Owners must see at a glance where to open the pool robot's lid, and their wet fingers must not slip off. Please design the bright edge that does both.

It sits under a polycarbonate brow that overhangs a finger recess. Datum: the foremost point of the brow's underside. From there the brow's front edge curves back on both sides with a radius of 155 mm. Its underside is a sphere of 370 mm radius that falls toward the front, at 33° at the datum. The recess's rear wall is about 21 mm behind the datum, and its floor 37 mm below. Toward the sides the lid's wall comes forward and meets the brow's edge about 80 mm from the middle.

A display starts 1.7 mm ahead of the datum and has to stay in view. Leave 24 mm of height for the fingers. The pull is 10 N. Sun, chlorine. 30,000 pieces yearly.

An L-section does the work. Its upright is a lip about 3.2 mm thick and nearly 9 mm high, behind which the fingertips hook; roughly 27 mm stays free below it. Its other leg is a 2 mm flange that reaches back under the brow and gives the weld a strip some 7 mm wide.

The lip stands about 1.2 mm ahead of the brow's edge. The colour therefore shows from above as a line, and the display stays clear.

Orange PC welds to the polycarbonate brow, and the colour goes right through, so wear does not show. The top follows the brow's sphere. The bar is about 161 mm long, and its ends are trimmed 0.3 mm clear of the lid's wall, so that only the weld face touches. Injection moulded, it lies in one mould half under that sphere, all but the flange's rear edge, which the other half forms. That keeps the parting line off the lip's inside and lower edge, where fingers pull.

The lip's two lower edges are rounded to 1 mm. Left plain they would be sharp, and the front one an acute 57° or so, just where wet fingers pull. The rounds take 1.8 and 0.5 mm of the lip's underside, which is 3.5 mm wide, so there is room for both.

The model, in CadQuery:

```python
"""Lid grip. The orange bar along the brow's edge: a lip for the fingers, with a flange that is welded under the brow.
The origin is the robot's: -y points forward and z up. The brief's datum lies at (0, -122.8, 203.8)."""

import math
import cadquery as cq

DRAFT = 1  # degrees
GAP = 0.3  # between mouldings that only meet
AXLE_Z = 87  # height of the robot's wheel axles
NOSE_R = 84
DISH = 8
DECK_Z = AXLE_Z + NOSE_R - DISH
SEAT_Z = DECK_Z - 2  # the lid's seat
LEAN = 25.6  # of the lid's sides, in degrees
CANOPY = ((118, -120, 24), (133, -45, 300), (133, 100, 130), (74, 203, 118))  # lid and top cover in plan, at the seat
ROOF_R, ROOF_Y, ROOF_Z = 370, 78, 263
ROOF_EDGE = 15
SCOOP = (92, -101, 167)  # finger room under the brow: half width, back, floor
BROW = (98, -88, -123, -66)  # half width, y of its ends, front and rear
GRIP_X, GRIP_H = 81, 8
GRIP_ROUND = 1  # on the lip's two lower edges, where wet fingers pull


def slope(degrees):
    return math.tan(math.radians(degrees))


def both(half):
    """The corners (x, y, radius) of an outline that is symmetric about x = 0, from those on +x, front to rear."""
    return [*half, *[(-x, y, r) for x, y, r in reversed(half)]]


def oblong(x0, x1, y0, y1, r=0):
    return [(x0, y0, r), (x1, y0, r), (x1, y1, r), (x0, y1, r)]


def outline(corners, z=0, grow=0, least=0.3):
    """A closed wire at height z through corners (x, y, radius), counter-clockwise, moved outward by grow."""
    bends = []
    for before, (x, y, r), after in zip([corners[-1], *corners], corners, [*corners[1:], corners[0]]):
        a = cq.Vector(x - before[0], y - before[1]).normalized()
        b = cq.Vector(after[0] - x, after[1] - y).normalized()
        turn = math.atan2(a.cross(b).z, a.dot(b))
        out = cq.Vector(a.y + b.y, -a.x - b.x).normalized()
        tip = cq.Vector(x, y) + out * (grow / math.cos(turn / 2))
        if r:
            r = max(r + grow * math.copysign(1, turn), least)
            run = r * abs(math.tan(turn / 2))
            bends.append((tip - a * run, tip - out * math.copysign(r / math.cos(turn / 2) - r, turn), tip + b * run))
        else:
            bends.append((tip,))
    path = cq.Workplane("XY", origin=(0, 0, z)).moveTo(bends[0][0].x, bends[0][0].y)
    for i, bend in enumerate(bends):
        if i:
            path = path.lineTo(bend[0].x, bend[0].y)
        if len(bend) == 3:
            path = path.threePointArc(bend[1].toTuple()[:2], bend[2].toTuple()[:2])
    return path.close().val()


def prism(corners, z0, z1, draft=DRAFT, grow=0, least=0.3):
    """The outline at z0, carried to z1; it narrows by the draft on the way, or widens if that is negative."""
    wires = [outline(corners, z0, grow, least), outline(corners, z1, grow - abs(z1 - z0) * slope(draft), least)]
    return cq.Workplane(obj=cq.Solid.makeLoft(wires, True))


def post(at, z0, z1, d, draft=DRAFT):
    """A boss or a core pin: d across at z0, narrowing toward z1."""
    height = abs(z1 - z0)
    cone = cq.Solid.makeCone(
        d / 2, d / 2 - height * slope(draft), height, cq.Vector(at[0], at[1], z0), cq.Vector(0, 0, z1 - z0)
    )
    return cq.Workplane(obj=cone)


def roof(sunk):
    return cq.Workplane("YZ", origin=(0, ROOF_Y, ROOF_Z - ROOF_R)).sphere(ROOF_R - sunk)


def canopy(sunk):
    """Lid and top cover as one dome: leaning sides under a round roof."""
    inset = sunk / math.cos(math.radians(LEAN))
    foot = SEAT_Z - 10
    dome = prism(both(CANOPY), foot, ROOF_Z + 3, LEAN, 10 * slope(LEAN) - inset, least=26 - inset).intersect(roof(sunk))
    return dome.faces("%SPHERE").edges().fillet(ROOF_EDGE - sunk)


def lid_body(sunk):
    half, back, floor = SCOOP
    scoop = prism(both([(half + 30, back - 39, 0), (half - 16, back - 1.5, 40)]), floor - sunk, 230, -3, sunk)
    return canopy(sunk).cut(scoop)


def brow_plan(z0, z1, grow=0, draft=DRAFT):
    """The brow's lens-shaped outline."""
    half, ends, front, rear = BROW

    def radius(y):
        return (half**2 + (y - ends) ** 2) / (2 * abs(y - ends))

    return post((0, front + radius(front)), z0, z1, 2 * (radius(front) + grow), draft).intersect(
        post((0, rear - radius(rear)), z0, z1, 2 * (radius(rear) + grow), draft)
    )


front = prism(oblong(-GRIP_X, GRIP_X, -140, -96), 225, 185)
grip = (
    brow_plan(225, 188, 1.3)
    .intersect(front)
    .intersect(roof(0))
    .cut(roof(GRIP_H))
    .cut(brow_plan(186, 226, -2).intersect(roof(2)))
    .cut(brow_plan(186, 226, -8, -DRAFT))
)
# the lip's underside is the lowest sphere; its two long edges are rounded before the lid's wall trims the ends
underside = grip.faces("%SPHERE").faces("<Z")
grip = underside.edges().filter(lambda e: e.Length() > 10).fillet(GRIP_ROUND)

result = grip.cut(lid_body(-GAP))
```
